What we need is the outermost disc of a track wheel on an underwater crawler: it supports the track's outer edge and keeps the track from running off. 12,000 a year, four on each machine.

Measure outward from the pulley's outer face, on the 12.7 axle's axis.
- The pulley is hollow to 41 across there. Three bosses, 8 across on a 34.4 circle, and a hub of 17.9 end flush with the face. Three 3.9 screws go in there, with heads 7.4 across and 3.2 high.
- The track's outer edge runs at 2.5, on a seat of 32 radius. Its body is 3 thick there, with lugs 3 higher outside, and 18 cogs a turn inside, 3 deep and 5 wide at the root.
- A fixed acetal bush, 21 across, faces the wheel at 6.5 and limits its end play.

The pulley runs on the axle; this piece needn't. It works flooded, in grit, and the track is stretched over it when fitted.

The disc rubs on the track's edge and now and then on the bush, wet and gritty, so I mould it in acetal.

A seat 4 wide at 32 radius has 18 notches for the cogs. The track covers 2.5 of it and keeps 1.5 from the flange. The flange is 2 thick at 37 radius: 2 above the track's body, yet 1 below the tips of its lugs, so the lugs meet an edge first. Its outer corner is chamfered.

The middle is dished to a web of 2.5. The screw heads sit in the dish and end just below the outer face at 6, so only a small ring round the axle meets the bush, with 0.5 of play. The bore is 13.6 and stays off the axle.

On the inner side a ring, 40.8 across and 2 high, centres the disc in the pulley's hollow. Three gaps in it clear the screw bosses.

The part in build123d (millimetres):

```python
"""Wheel flange. The track's outer seat and guide.

x runs outward along the axle's axis; the pulley's outer face lies at x = 234 (LANE_END), not at 0.
"""

import math
from build123d import *

DRAFT = math.tan(math.radians(1))
CUT = Mode.SUBTRACT
CLEAR = 4.5
AXLE_D = 12.7
BORE = AXLE_D + 0.3
RIM_R = 32
LANE_X, LANE_W, RIB_W = 211, 10.6, 1.8
LANE_END = LANE_X + 2 * LANE_W + RIB_W
FLANGE_R, FLANGE_X0, FLANGE_X1, DISH_R = 37, 238, 240, 26.5
WHEEL_SCREW_R = 17.2
TRACK_GRIP = 1
NOTCHES = 18
COG_H = 2


def pin(start, end, d, end_d=None):
    """A round pin, boss or hole between two points, tapered if it has a second diameter."""
    way = Vector(end) - Vector(start)
    plane = Plane(start, z_dir=way)
    if end_d is None:
        return Solid.make_cylinder(d / 2, way.length, plane)
    return Solid.make_cone(d / 2, end_d / 2, way.length, plane)


def turned(axis, profile):
    """A profile of (along, radius) revolved about x or z."""
    points = [(a, r, 0) if axis == "x" else (r, 0, a) for a, r in profile]
    return Solid.revolve(Face(Wire.make_polygon(points)), 360, Axis.X if axis == "x" else Axis.Z)


def polar(r, degrees):
    return r * math.cos(math.radians(degrees)), r * math.sin(math.radians(degrees))


def rim_notches(x0, x1):
    """The gaps in a wheel's rim that the track's cogs lie in; they widen from x0 to x1."""
    floor = RIM_R - TRACK_GRIP - COG_H - 0.3
    ends = [Wire.make_polygon([(x, -2.1 - more, more - floor), (x, 2.1 + more, more - floor), (x, 3.8 + more, -RIM_R - 0.5), (x, -3.8 - more, -RIM_R - 0.5)]) for x, more in ((x0, 0), (x1, DRAFT * abs(x1 - x0)))]
    return [Solid.make_loft(ends, ruled=True).rotate(Axis.X, 360 * k / NOTCHES) for k in range(NOTCHES)]


def wheel_screws():
    return [polar(WHEEL_SCREW_R, 90 + 120 * k) for k in range(3)]


with BuildPart() as flange:
    add(turned("x", [(LANE_END, BORE / 2 + 0.3), (LANE_END, RIM_R), (FLANGE_X0, RIM_R + 0.05), (FLANGE_X0, FLANGE_R), (FLANGE_X1 - 0.8, FLANGE_R), (FLANGE_X1, FLANGE_R - 0.8), (FLANGE_X1, DISH_R),
                     (LANE_END + 2.5, DISH_R - 0.2), (LANE_END + 2.5, 9.6), (FLANGE_X1, 9.5), (FLANGE_X1, BORE / 2 + 0.4)]))
    add(rim_notches(FLANGE_X0, LANE_END - 1), mode=CUT)
    add(turned("x", [(LANE_END + 1, 18.4), (LANE_END - 2, 18.5), (LANE_END - 2, 20), (LANE_END - 1.5, 20.4), (LANE_END + 1, 20.4)]) - [pin((LANE_END - 3, y, z), (LANE_END, y, z), 10.5) for y, z in wheel_screws()])  # pilot in the pulley
    add([pin((LANE_END - 1, y, z), (FLANGE_X1, y, z), CLEAR) for y, z in wheel_screws()], mode=CUT)

result = flange.part
```
